- Outer face and edges of a 45 thick swing door, bonded to a honeycomb core. A second skin nests inside the edges with a 0.8 glue gap and a flange 12 deep.
- Datum: middle of the doorway at floor level, on the door's outer face.
- Doorway: x = ±400, top at 1990. Keep 4 clear; leave 10 above the 2 mm floor.
- Four hinges at x = -398, heights 157, 912, 1667, 1840. Their leaves, 102 high, reach 30.5 behind the face.
- Window: 400 x 585, middle 1417 up.
- Closer: M5 at x = -284 and -82, heights 1948 and 1966.
- Pull: M8 at x = 332, heights 1123 and 1373; 200 N.
- An 11 mm magnet in the top edge, x = 300, 20 behind the face.
- Wiped with isopropanol. 240 a year.

The core keeps the face flat, so the skin can be thin. In 0.8 mm DC01 it weighs about 10 kg; 1.2 mm would add 5 kg for the hinges to carry. I laser cut it, fold it into a pan, and powder-coat it.

The pan is 791 x 1974, from 12 to 1986 up. That leaves 4.5 at the sides, 4 at the top and 10 over the floor. Its edges are folded 43.4 deep. They lap the inner skin's flange by about 10 for the glue, and stop 1.6 short of the door's inner face. The folds leave a slit 1.1 wide at each of the pan's four corners, through which wiping would carry isopropanol into the core. I fill each flush with neutral-cure silicone sealant once the door is bonded.

Each hinge gets a mortise 103 high through the fold, reaching 31 back, so the hinge leaf lies on a backing behind the thin edge. The 200 N pull must not hang on this sheet: hinges, closer and pull all need steel or spacers behind them. The skin has only clearance holes there, 5.5 for the closer and 9 for the pull.

CAD program (CadQuery, mm):

```python
"""Outer skin, laid face up: x across the doorway, y up from the floor, z out of the door's face."""

import cadquery as cq

WIDTH = 1700
DEPTH = 1000
CABINET_W = 450
WALL_X = WIDTH / 2 - CABINET_W  # side of the doorway
END_Y = DEPTH / 2
CLEAR = {3: 3.4, 4: 4.5, 5: 5.5, 6: 6.6, 8: 9}


def grid(us, vs):
    return [(u, v) for v in vs for u in us]


def row(count, pitch, middle=0):
    return [middle + (k - (count - 1) / 2) * pitch for k in range(count)]


DOOR_GAP, DOOR_BOTTOM, DOOR_TOP = 4.5, 12, 1986
DOOR_W, DOOR_H = 2 * (WALL_X - DOOR_GAP), DOOR_TOP - DOOR_BOTTOM
DOOR_Z = DOOR_BOTTOM + DOOR_H / 2
DOOR_T = 45
DOOR_SKIN = 0.8
WINDOW_W = 400
WINDOW_H = 585
WINDOW_Z = 1417
HINGES = [157, 912, 1667, 1840]
HINGE_L = 102
LEAF_W = 38
HINGE_Y = -END_Y - 7.5
PULL_X = 332
PULL_Z = 1248
PULL_CENTRES = 250
PULL_FEET = grid([PULL_X], row(2, PULL_CENTRES, PULL_Z))
REED_X = 300
REED_Y = -END_Y + 20
REED_D = 11
SPINDLE_X, CLOSER_Z = -209, 1957
CLOSER_L = 184
CLOSER_SHORT = 66
CLOSER_MID = CLOSER_L / 2 - CLOSER_SHORT
CLOSER_SCREWS = grid(row(2, 202, SPINDLE_X + CLOSER_MID), row(2, 18, CLOSER_Z))


def channel(width, length, depth, gauge):
    """A flat under z = 0 with a flange folded down along each side parallel to y; inside radii of one gauge."""
    base = cq.Workplane("XY", origin=(0, 0, -depth))
    outer = base.box(width, length, depth, centered=(True, True, False)).edges("|Y and >Z").fillet(2 * gauge)
    inner = (
        base.box(width - 2 * gauge, length, depth - gauge, centered=(True, True, False))
        .edges("|Y and >Z")
        .fillet(gauge)
    )
    return outer.cut(inner)


def pan(length, width, depth, gauge):
    """A tray with four flanges, by its outside sizes; sealant fills its open corners once the door is bonded."""
    sides = channel(length, width - 4 * gauge, depth, gauge)
    ends = channel(width, length - 4 * gauge, depth, gauge).rotate((0, 0, 0), (0, 0, 1), 90)
    return sides.union(ends)


# hinge leaves lie square to x
hinge_notches = (
    cq.Workplane("YZ", origin=(-DOOR_W / 2, 0, -END_Y - HINGE_Y))
    .pushPoints([(height, 0) for height in HINGES])
    .rect(HINGE_L + 1, 2 * LEAF_W + 1)
    .extrude(2.5 * DOOR_SKIN, both=True)
)
door_magnet = (
    cq.Workplane("XZ", origin=(REED_X, DOOR_TOP, -END_Y - REED_Y))
    .circle(REED_D / 2)
    .extrude(2, both=True)
)

skin = (
    pan(DOOR_W, DOOR_H, DOOR_T - 2 * DOOR_SKIN, DOOR_SKIN)
    .translate((0, DOOR_Z, 0))
    .cut(hinge_notches)
    .cut(door_magnet)
    .copyWorkplane(cq.Workplane("XY"))
    .pushPoints([(0, WINDOW_Z)])
    .rect(WINDOW_W, WINDOW_H)
    .cutBlind(-10)
    .pushPoints(PULL_FEET)
    .circle(CLEAR[8] / 2)
    .cutBlind(-10)
    .pushPoints(CLOSER_SCREWS)
    .circle(CLEAR[5] / 2)
    .cutBlind(-10)
)

result = skin
```
